A camera drone's painted roof has a recess that needs a trim panel, visibly different in colour and texture. It is the first surface a buyer sees.
- Recess: 26.8 mm wide, from y = -14.1 to 44.7, both ends slightly bowed outward, corners rounded 6 mm in front and 3 mm behind.
- Its ledge lies 1.1 mm below the roof, which is crowned across the craft at a 95 mm radius. Behind y = 37 the roof bends down, by about 0.35 mm at the recess's rear edge. The ledge does not, and lies only 0.75 mm below the roof there.
- The ledge is 1.6 mm wide, and its inner corner is rounded 0.3 mm. The panel is glued to it.
- On the left side the ledge is missing for 5 mm round y = 15, with free space below.
- No mark of manufacture may show from above, and the edge must sit flush to the eye.
- No load but handling; sun and 0 to 35 °C. 60,000 a year.

An even gap and a clean face decide this part. It is moulded in ABS in its own dark colour, 1.15 mm thick, and follows the 95 mm crown. The outline is 0.1 mm smaller than the recess all round. A 0.2 mm chamfer under the edge clears the recess's rounded corner, so the panel seats on the ledge.

The texture is 22 lengthwise grooves at 1 mm pitch, eleven on each side of a plain centre band. They are about 0.27 mm deep, which leaves nearly 0.9 mm of wall, and their flanks open upward so that they leave the mould.

A gate on the face or the rim would show. I gate the panel on a small pad under its left edge, 3.6 x 1.2 x 1 mm, which hangs in the gap of the ledge. The cut stub touches nothing there.

The roof bends down behind y = 37, and a top that ran on level would leave the rear edge 0.4 mm proud. So the top slopes straight down from there at 3°, to 0.4 mm lower at the rear edge, where it is level with the roof. That leaves 0.75 mm of wall on the ledge; the grooves keep their level and fade out on the slope, near y = 42.

The model, in build123d:

```python
"""Top panel."""

import math
from build123d import *

WALL = 1.1
TOP_Z = 53.6
CROWN = 95
PANEL_HALF, PANEL_Y, PANEL_RIB, PANEL_RIBS, PANEL_BAND = 13.4, (-14, 44), 1, 11, 1.2
PANEL_GATE_Y, PANEL_PAD = 15, (3.6, 1.2, 1)  # the pad under the panel's left edge that it is gated through: long, wide, high
BEND_Y, BEND = 37, 3  # where the top turns down with the roof, and by how many degrees


def belt(wheels, grow=0.0, z=0.0):
    """The outline round circles (x, y, r), anticlockwise; a negative r is a hollow. It is offset outward by grow."""
    ways = [math.atan2(b[1] - a[1], b[0] - a[0]) - math.acos((a[2] - b[2]) / math.dist(a[:2], b[:2])) for a, b in zip(wheels, wheels[1:] + wheels[:1])]
    bends = []
    for k, (x, y, r) in enumerate(wheels):
        start, end = ways[k - 1], ways[k]
        turn = (end - start) % math.tau if r >= 0 else -((start - end) % math.tau)
        spots = [(r + grow, start + turn * t) for t in (0, 0.5, 1)] if r else [(grow / math.cos(turn / 2), start + turn / 2)]
        bends.append([Vector(x + reach * math.cos(t), y + reach * math.sin(t), z) for reach, t in spots])
    edges = []
    for bend, onward in zip(bends, bends[1:] + bends[:1]):
        if len(bend) > 1:
            edges.append(Edge.make_three_point_arc(*bend))
        edges.append(Edge.make_line(bend[-1], onward[0]))
    return Wire(edges)


def corners(points):
    """The circles that round a polygon's corners (x, y, r)."""
    if sum(a[0] * b[1] - b[0] * a[1] for a, b in zip(points, points[1:] + points[:1])) < 0:
        points = points[::-1]
    wheels = []
    for before, (x, y, r), after in zip(points[-1:] + points, points, points[1:] + points[:1]):
        a, b = (Vector(p[0] - x, p[1] - y).normalized() for p in (before, after))
        centre = Vector(x, y) + (a + b) * (r / abs(a.cross(b).Z) if r else 0)
        wheels.append((centre.X, centre.Y, math.copysign(r, b.cross(a).Z)))
    return wheels


def slab(points, a, b, at=Plane.XY):
    """A polygon with rounded corners, drawn straight from a to b."""
    return at * Solid.extrude(Face(belt(corners([(*p, 0)[:3] for p in points]), 0, a)), (0, 0, b - a))


def box(x0, x1, y0, y1, z0, z1):
    return Solid.make_box(x1 - x0, y1 - y0, z1 - z0, Plane((x0, y0, z0)))


ALONG_Y = Plane((0, 0, 0), x_dir=(1, 0, 0), z_dir=(0, -1, 0))  # its x and y are x and z; heights run toward the nose


def panel_outline(grow, z0, z1):
    (front, rear), x = PANEL_Y, PANEL_HALF
    outline = corners([(-x, front + 1, 6), (0, front - 0.3, 45), (x, front + 1, 6), (x, rear - 0.6, 3), (0, rear + 1, 45), (-x, rear - 0.6, 3)])
    return Solid.extrude(Face(belt(outline, grow, z0)), (0, 0, z1 - z0))


def crown(depth):
    """All under the tail's crown, so much lower."""
    arc = Edge.make_three_point_arc(*(Vector(x, -20, TOP_Z - depth - x * x / (2 * CROWN)) for x in (-18, 0, 18)))
    ends = [arc @ 1, Vector(18, -20, 40), Vector(-18, -20, 40), arc @ 0]
    return Solid.extrude(Face(Wire([arc, *(Edge.make_line(a, b) for a, b in zip(ends, ends[1:]))])), (0, 70, 0))


def panel_pad_z():
    return TOP_Z - WALL - PANEL_HALF ** 2 / (2 * CROWN) - PANEL_PAD[2]


edge, (long, wide, _) = PANEL_HALF - 0.1, PANEL_PAD
with BuildPart() as panel:
    # behind the bend the top slopes down with the roof, while the underside stays level on the ledge
    slope = crown(-0.05).rotate(Axis((0, BEND_Y, TOP_Z), (1, 0, 0)), -BEND)
    add((panel_outline(-0.1, 45, 56) & crown(-0.05) & slope) - crown(WALL))
    # a lead-in that clears the recess's rounded corner, and the gate pad
    chamfer(min(panel.faces().sort_by(SortBy.AREA)[-2:], key=lambda face: face.center().Z).edges(), 0.2)
    add(box(edge - wide, edge, PANEL_GATE_Y - long / 2, PANEL_GATE_Y + long / 2, panel_pad_z(), panel_pad_z() + PANEL_PAD[2] + 0.5))
    for x in (s * (PANEL_BAND + 0.35 + k * PANEL_RIB) for s in (-1, 1) for k in range(PANEL_RIBS)):
        z = TOP_Z - x * x / (2 * CROWN)
        groove = slab([(x - 0.1, z - 0.22), (x + 0.1, z - 0.22), (x + 0.42, z + 0.3), (x - 0.42, z + 0.3)], -50, 20, ALONG_Y)
        add(groove & panel_outline(-0.7, 45, 56), mode=Mode.SUBTRACT)

result = panel.part
```
